This rod carries a piston's push into a vacuum valve and closes the end of the bellows round it. 1,000 a year.

Datum: the bellows' end plane, valve shut; "ahead" is toward the vacuum.

- Bellows: 316L, 0.1 mm diaphragms, outer rim 46 mm, joined tight.
- Bush: 14 mm bore, 14.5 to 34 mm ahead. The rod withdraws 31 mm through it.
- Two links, 6.3 mm apart, on a 6 mm pin 76.8 mm ahead.
- Behind, in air: a piston screw, 12 mm in diameter with a 12 mm long M8 end, seats 4 mm behind the plane at 9 Nm. The bellows must not feel that torque.
- Two 4 mm indicator pins, 12 mm apart, 6 mm behind the plane, end 7 mm below the axis.
- Room behind: 58 mm diameter, 42 mm long, stroke included.

Load: 2,180 N along the rod (7 bar on a 63 mm piston), 270 N across at the link pin. Dry, 200 °C bake.

Making rod and bellows end in one piece leaves a single vacuum weld, at the bellows rim. I turn it from 316L, like the bellows, then mill the flats and tongue.

The head is 43 mm across with a lip out to 46 mm, only 0.4 mm thick, so that it melts evenly with the thin diaphragm. At 10 mm long, the head stops 1 mm short of the end of its room. Flats 30 mm apart take a spanner that holds the screw's torque off the bellows; the indicator pins enter one of them, so the spanner's jaw on that side needs a slot 5 mm wide to pass them.

The socket is 6 mm deep, and its M8 thread runs 14 mm further and stays blind, so air cannot pass.

The shaft is 13.9 mm. At mid-bush it sees 2,180 / 152 + 270 × 52.5 / 264 = 68 MPa. Its tip is a 6 mm tongue between the links, 15 mm long, which ends 3 mm short of the bush at full stroke. Beside the pin hole the tongue, with its round edges, has 44.7 mm² left and sees 2,180 / 44.7 = 49 MPa.

The part in build123d (millimetres):

```python
"""Stem. A spanner on the head's flats keeps torque off the bellows.

z = 0 is the bellows' end plane, the vacuum lies toward -z, and y points up.
Names ending in _X or _Z, and the pairs (x, z), are places in the valve instead, where x runs back along the rod and z up.
"""

from math import cos, radians, sin, sqrt
from build123d import *

TAP_DRILL = {3: 2.5, 4: 3.3, 6: 5, 8: 6.8}
EDGE = 0.5
DOWEL = 4
DRIVE_Z = 8.5
BARREL_X = 280
REGISTER_H = 2
STEM_D = 14
STEM_PLAY = 0.1
BELLOWS_OD = 46
BELLOWS_L = 16
WELD_LIP_W, WELD_LIP_T, WELD_RELIEF = 1.5, 0.4, 1.6  # thin lips at both ends of the bellows, edge-welded to its outer rims
BELLOWS_X = BARREL_X + REGISTER_H + WELD_RELIEF + WELD_LIP_T
HEAD_X, HEAD_D = BELLOWS_X + BELLOWS_L, BELLOWS_OD - 2 * WELD_LIP_W  # the stem's head is the bellows end piece
HEAD_L, HEAD_RIM, HEAD_FLAT = 10, 2.5, 15
SOCKET_DEPTH = 6
STEM_THREAD = 14
DRIVER_AT = 6
DRIVER_Y = 6
DRIVER_DEPTH = 8
ROD_D = 12
PIVOT = (211, 27.5)
CRANK = 22
CRANK_ANGLE = 45
PUSH = 28
PIN_D = 6
EYE_R = 6.5
LEVER_T = 6
TONGUE_L = 15


def arm(length, angle):
    """The end, as (x, z), of an arm of the lever that the two links drive, so many degrees below the way ahead."""
    return PIVOT[0] - length * cos(radians(angle)), PIVOT[1] - length * sin(radians(angle))


CRANK_PIN = arm(CRANK, CRANK_ANGLE)
STEM_PIN = (CRANK_PIN[0] + sqrt(PUSH**2 - (CRANK_PIN[1] - DRIVE_Z) ** 2), DRIVE_Z)
STEM_TIP = STEM_PIN[0] - EYE_R - HEAD_X
CUT = Mode.SUBTRACT


def disc(d, z0, z1, mode=Mode.ADD):
    with Locations((0, 0, (z0 + z1) / 2)):
        Cylinder(d / 2, abs(z1 - z0), mode=mode)


def block(xs, ys, zs, mode=Mode.ADD):
    with Locations(tuple(sum(span) / 2 for span in (xs, ys, zs))):
        Box(*(abs(b - a) for a, b in (xs, ys, zs)), mode=mode)


def both(size):
    return -size / 2, size / 2


def tapped(d, mouth, end):
    """A blind thread, with the tap drill's hole half a diameter deeper."""
    disc(d, mouth, end, CUT)
    disc(TAP_DRILL[d], mouth, end + (d if end > mouth else -d) / 2, CUT)


def rims(piece, *circles):
    """The round edges of these (diameter, height)."""
    return [e for e in piece.edges().filter_by(GeomType.CIRCLE)
            if any(abs(2 * e.radius - d) < 0.1 and abs(e.arc_center.Z - z) < 0.01 for d, z in circles)]


def turned_stem():
    floor = HEAD_L - SOCKET_DEPTH
    with BuildPart() as p:
        disc(HEAD_D, 0, HEAD_L)
        disc(BELLOWS_OD, 0, WELD_LIP_T)
        disc(STEM_D - STEM_PLAY, STEM_TIP, 0)
        chamfer(rims(p, (STEM_D - STEM_PLAY, STEM_TIP), (HEAD_D, HEAD_L)), EDGE)
        disc(ROD_D, floor, HEAD_L, CUT)
        tapped(8, floor, floor - STEM_THREAD)
    return p.part


with BuildPart() as p:
    add(turned_stem())
    for side in (-1, 1):
        block((side * LEVER_T / 2, side * STEM_D), both(STEM_D), (STEM_TIP, STEM_TIP + TONGUE_L), CUT)
        block(both(HEAD_D), (side * HEAD_FLAT, side * HEAD_D), (HEAD_RIM, HEAD_L), CUT)
    with Locations(Location((0, 0, STEM_TIP + EYE_R), (0, 90, 0))):
        disc(PIN_D, *both(STEM_D), CUT)
    with Locations(Location((0, -HEAD_FLAT, DRIVER_AT), (-90, 0, 0))), GridLocations(2 * DRIVER_Y, 0, 2, 1):
        disc(DOWEL, 0, DRIVER_DEPTH, CUT)  # H11, for grooved pins ISO 8740

result = p.part
```
